Front handle for a small hand plane: the palm rests on it and presses down with up to 100 N, partly forwards. Heights are from its seat on the body, on the handle's own axis.
- The seat is sunk 1.5 mm into a ring with a 29.2 mm bore.
- A boss 13 mm across stands 10.5 mm up from the seat.
- A 5.56 mm rod rises from the boss. Its slotted nut, 11.1 mm across and 18.6 mm long, bears at 47.5 mm and is tightened from above.
- The plane is also used lying on its side, so nothing may reach more than 27 mm from the axis.
- Damp sheds, heated rooms, sweaty hands.
- 8,000 a year.

It is a round part for a bare palm, so I turn it from beech, bore it, sand it and paint it. The head is 43.4 mm across with an 18.5 mm radius over the top. That fills the palm and stays 5 mm inside the plane's side. Below it the knob narrows to a 21 mm waist for the fingers, which still leaves 6.7 mm of wood round the 7.9 mm rod bore.

The foot is 28 mm across at the bottom and 28.6 mm at the ring's rim, so the ring steadies it and leaves 0.3 mm all round for the wood to swell. A 14.5 mm hole, 12 mm deep, clears the boss by 1.5 mm at its end, so the knob stands on its foot and not on the boss. From 47.5 mm up an 11.5 mm counterbore takes the nut, whose top finishes about level with the wood.

CAD program (CadQuery, mm):

```python
"""Knob."""

import cadquery as cq

KNOB_NUT_AT = 47.5
KNOB_SIDE = [(14, 0), (15.6, 8), (7.8, 18.5), (21.7, 41), (21.7, 66), (0, 66)], (5, 14, 22, 18.5)
ROD_BORE = 7.9
NUT_BORE = 11.5
BOSS_BORE = 14.5
BOSS_DEPTH = 12

side, radii = KNOB_SIDE
profile = cq.Sketch().polygon([*side, (0, 0), side[0]])
for (x, z), radius in zip(side[1:], radii):
    corner = cq.selectors.NearestToPointSelector((x, z, 0))
    profile = profile.vertices(corner).fillet(radius).reset()

knob = (
    cq.Workplane("XZ")
    .placeSketch(profile)
    .revolve(360, (0, 0, 0), (0, 1, 0))
    .cut(cq.Workplane("XY").circle(ROD_BORE / 2).extrude(70))
    .cut(cq.Workplane("XY").circle(BOSS_BORE / 2).extrude(BOSS_DEPTH))
    .cut(cq.Workplane("XY", origin=(0, 0, KNOB_NUT_AT)).circle(NUT_BORE / 2).extrude(30))
)

result = knob
```
